This is the last and most heavily loaded wheel of a conveyor gearbox. One fitter lifts the whole box, which may cost 280 euros at most, so weight and price both count.

- Transmit 360 Nm at 25.6 rpm to the output shaft for 8,000 hours, in oil.
- Positions count from the rear face of a 44 mm collar on that shaft. A spacer, 40 mm across, stands at 42 mm.
- The shaft's seat is 36.04 mm, with a 10 mm key, 36 mm long, centred at 21 mm and standing 3 mm proud.
- The driving pinion has 15 teeth of module 1.75, a right-hand helix of 15° and a shift of +0.3. It turns at 99 rpm, 66.13 mm from the shaft's axis. Its face is 45 mm wide, centred at 21 mm.
- There is room from -1.5 to 45 mm, and 120 mm across.
- We build 5,000 gearboxes a year, with one such wheel in each.

At the pitch circle, 360 Nm becomes 360 / 0.0525 = 6,850 N. Grinding the flanks would raise the tooth's strength, but also the price, so I use width instead. The face is 42 mm, all the length between collar and spacer. I estimate 1,020 MPa on the flanks, still to be tested, against about 1,275 MPa for hardened, unground teeth. At 25 mm it would be 1,020 x √(42/25) = 1,320 MPa.

The 58 teeth are left-handed, with a shift of -0.3 to suit the pinion.

A solid wheel this wide is heavy. The blank is forged in 20MnCr5 with a ring-shaped hollow in each side, 13 mm deep, down to a 16 mm web. That saves 2 x 13 x 2,850 mm³, or about 0.6 kg. The rim keeps at least 7 mm under the teeth, and the hub 6 mm outside the keyway. The hollows have 7° of draft for the forging die.

The bore is ground to 36 mm, 0.04 mm tight, so the wheel goes on hot.

The model, in build123d:

```python
"""Output wheel."""

from collections import namedtuple
from math import atan2, cos, degrees, hypot, pi, radians, sin, sqrt, tan
from build123d import *

Gear = namedtuple("Gear", "teeth module helix shift width")  # helix: + is right-handed
Wheel = namedtuple("Wheel", "gear bore hub_d hub_from hub_to key web", defaults=[0])  # the hub's ends count from the middle of the teeth
Key = namedtuple("Key", "width height length in_shaft in_hub")  # DIN 6885 A


def polar(radius, angle):
    return radius * cos(radians(angle)), radius * sin(radians(angle))


def pitch_radius(gear):
    return gear.teeth * gear.module / cos(radians(gear.helix)) / 2


def tip_d(gear):
    return round(2 * (pitch_radius(gear) + gear.module * (1 + gear.shift)), 2)


def lead(gear):
    return 2 * pi * pitch_radius(gear) / tan(radians(gear.helix))


KEY_3 = Key(10, 8, 36, 5, 3.3)
EDGE = 0.5
PRESSURE_ANGLE = 20
BACKLASH = 0.07
SHIFT = 0.3
WHEEL_3 = Wheel(Gear(58, 1.75, -15, -SHIFT, 42), 36, 56, -21, 21, KEY_3, web=16)
RIM_D, WEB_DRAFT, WEB_BLEND = 86, 7, 3  # the output wheel is forged hollow between hub and rim


def turned(points):
    """The solid of an (r, z) outline about z."""
    with BuildPart() as part:
        with BuildSketch(Plane.XZ):
            Polygon(*points, align=None)
        revolve(axis=Axis.Z)
    return part.part


def tube(bore, outside, z0, z1):
    return turned([(bore / 2, z0), (outside / 2, z0), (outside / 2, z1), (bore / 2, z1)])


def flank(gear):
    """(radius, degrees from the middle of the gap) from root to tip, as a hob with rounded corners generates it."""
    m, r, slant, alpha = gear.module, pitch_radius(gear), cos(radians(gear.helix)), radians(PRESSURE_ANGLE)
    corner, across = 0.3 * m, atan2(tan(alpha), slant)
    half = lambda v: pi * m / 4 + BACKLASH / 2 + (v - gear.shift * m) * tan(alpha)
    low = (gear.shift - 1.25) * m + corner
    high = (sqrt((tip_d(gear) / 2) ** 2 - (r * cos(across)) ** 2) - r * sin(across)) * sin(across)
    rack = [(half(low) - corner / cos(alpha) + corner * cos(a), low - corner * sin(a), a) for a in map(radians, (90, 55, 32))]
    rack += [(half(v), v, alpha) for v in (low + (high - low) * k / 5 for k in range(6))]
    touch = [(u / slant, v, -v * slant / tan(a)) for u, v, a in rack]
    return [(hypot(x, r + v), degrees(atan2(x, r + v) - (x - u) / r)) for u, v, x in touch]


def toothed(gear):
    """Helical teeth about z, with a gap on +x in the middle of their width, at z = 0."""
    side, pitch, twist = flank(gear), 360 / gear.teeth, 360 * gear.width / lead(gear)
    (root, foot), (tip, top) = side[0], side[-1]
    with BuildSketch(Plane.XY.offset(-gear.width / 2)) as section:
        with BuildLine():
            for gap in (k * pitch - twist / 2 for k in range(gear.teeth)):
                ThreePointArc(*(polar(root, gap + a) for a in (-foot, 0, foot)))
                Spline(*(polar(radius, gap + a) for radius, a in side))
                ThreePointArc(*(polar(tip, gap + a) for a in (top, pitch / 2, pitch - top)))
                Spline(*(polar(radius, gap + pitch - a) for radius, a in reversed(side)))
        make_face()
    return Solid.extrude_linear_with_rotation(section.sketch.face(), (0, 0, -gear.width / 2), (0, 0, gear.width), twist)


def hub_keyway(key, bore, z0, z1):
    with BuildPart() as part:
        with Locations((0, 0, z0)):
            Box(bore / 2 + key.in_hub, key.width, z1 - z0, align=(Align.MIN, Align.CENTER, Align.MIN))
    return part.part


def bore_contour(d, z0, z1):
    return [(d / 2 + EDGE, z0), (d / 2, z0 + EDGE), (d / 2, z1 - EDGE), (d / 2 + EDGE, z1)]


def web_hollows(wheel):
    """The forged hollows on both sides of the web."""
    floor, face = wheel.web / 2, wheel.gear.width / 2 + 2
    lean = (face - floor) * tan(radians(WEB_DRAFT))
    with BuildPart() as part:
        with BuildSketch(Plane.XZ) as section:
            Polygon((wheel.hub_d / 2, face), (wheel.hub_d / 2 + lean, floor), (RIM_D / 2 - lean, floor), (RIM_D / 2, face), align=None)
            fillet(section.vertices().group_by(Axis.Y)[0], WEB_BLEND)
        revolve(axis=Axis.Z)
    return [part.part, part.part.mirror(Plane.XY)]


wheel = WHEEL_3

with BuildPart() as part:
    add([toothed(wheel.gear), tube(0, wheel.hub_d, wheel.hub_from, wheel.hub_to)])
    if wheel.web:
        add(web_hollows(wheel), mode=Mode.SUBTRACT)
    add(turned([(0, wheel.hub_from), *bore_contour(wheel.bore, wheel.hub_from, wheel.hub_to), (0, wheel.hub_to)]), mode=Mode.SUBTRACT)
    add(hub_keyway(wheel.key, wheel.bore, wheel.hub_from, wheel.hub_to), mode=Mode.SUBTRACT)

result = part.part
```
